On each side of a 2.4 t remote-controlled carrier, one piece holds a hydraulic wheel motor and passes the wheel's load into the 50 mm steel floor plate. Measured from the wheel's axis, the floor plate's top lies 85 below and runs from far behind to 125 ahead; a front wall ends 115 ahead, and a roof ends 100 above and runs from 65 behind to the front wall. The motor has a 125 mm pilot and four M12 screws on a 160 circle at 45°, and its flange lies on the piece's outer face; the wheel presses with up to 10 kN, 112 outboard of that face, and the motor turns with up to 850 N m, in dust and spray. Eight are needed a year.

The wheel's overhang matters most: 10 kN at 112 mm bends the plate sideways with 1.12 kN m. I laser-cut it from 20 mm S355 and weld it to floor, wall and roof. At the axis the pilot hole leaves about 151 mm of width, so the stress is 1.12e6/(151 x 20²/6) = 111 MPa, even if the box round it gives no help.

The foot runs 330 mm along the floor plate, well behind the motor, for a long weld, and the rear edge slopes up from it to the roof. The pilot hole is 125.4, so the motor drops in after painting. Its four screws go into threads in the plate, drilled in a jig. 20 mm is thread enough for an M12, so no nuts are needed inside the box.

CAD program (build123d, mm):

```python
"""Motor plate. x runs forward from the carrier's middle and y up from the ground; the wheel's axis is at (600, 200)."""

import math
from functools import cache
from build123d import *

THICK_PLATE = 20
TYRE_D = 400
AXLE_Y = 600
AXLE_Z = TYRE_D / 2
FLOOR_Z, FLOOR = 65, 50
FLOOR_TOP = FLOOR_Z + FLOOR
FLOOR_FRONT = 385
NOSE_Y = 715
BOX_TOP = 300
BOX_REAR = 520
WHEEL_MOTOR_D = 125
HIGH = (Align.CENTER, Align.CENTER, Align.MAX)
FLIP = Rot(180, 0, 0)


def polar(r, angle):
    return r * math.cos(math.radians(angle)), r * math.sin(math.radians(angle))


def ring(d, count, start=0):
    return [polar(d / 2, start + 360 * k / count) for k in range(count)]


def spots(place, points, flip=False):
    """Places at the points of a plane, facing its way or, flipped, the other."""
    return [place * Pos(*p) * (FLIP if flip else Pos()) for p in points]


def outline(*corners):
    """A face through corners (x, y) or (x, y, radius)."""
    with BuildSketch() as sketch:
        Polygon(*[c[:2] for c in corners], align=None)
        for x, y, radius in (c for c in corners if len(c) > 2):
            fillet(sketch.vertices().sort_by_distance((x, y, 0))[0], radius)
    return sketch.sketch


def drill(place, points, d, depth, flip=False):
    """Holes into the plane at place; flipped, they go the way that it faces."""
    with Locations(*spots(place, points, flip)):
        Cylinder(d / 2, depth, align=HIGH, mode=Mode.SUBTRACT)


MIDDLE = [(0, 0)]
WHEEL_MOTOR_BOLTS = ring(160, 4, 45)


@cache
def make_motor_plate():
    with BuildPart() as part:
        extrude(outline((FLOOR_FRONT, FLOOR_TOP), (NOSE_Y, FLOOR_TOP), (NOSE_Y, BOX_TOP), (BOX_REAR, BOX_TOP, 30), (FLOOR_FRONT, FLOOR_TOP + 20)), THICK_PLATE)
        face = Pos(AXLE_Y, AXLE_Z, THICK_PLATE)
        drill(face, MIDDLE, WHEEL_MOTOR_D + 0.4, THICK_PLATE)
        drill(face, WHEEL_MOTOR_BOLTS, 12, THICK_PLATE)
    return part.part


result = make_motor_plate()
```
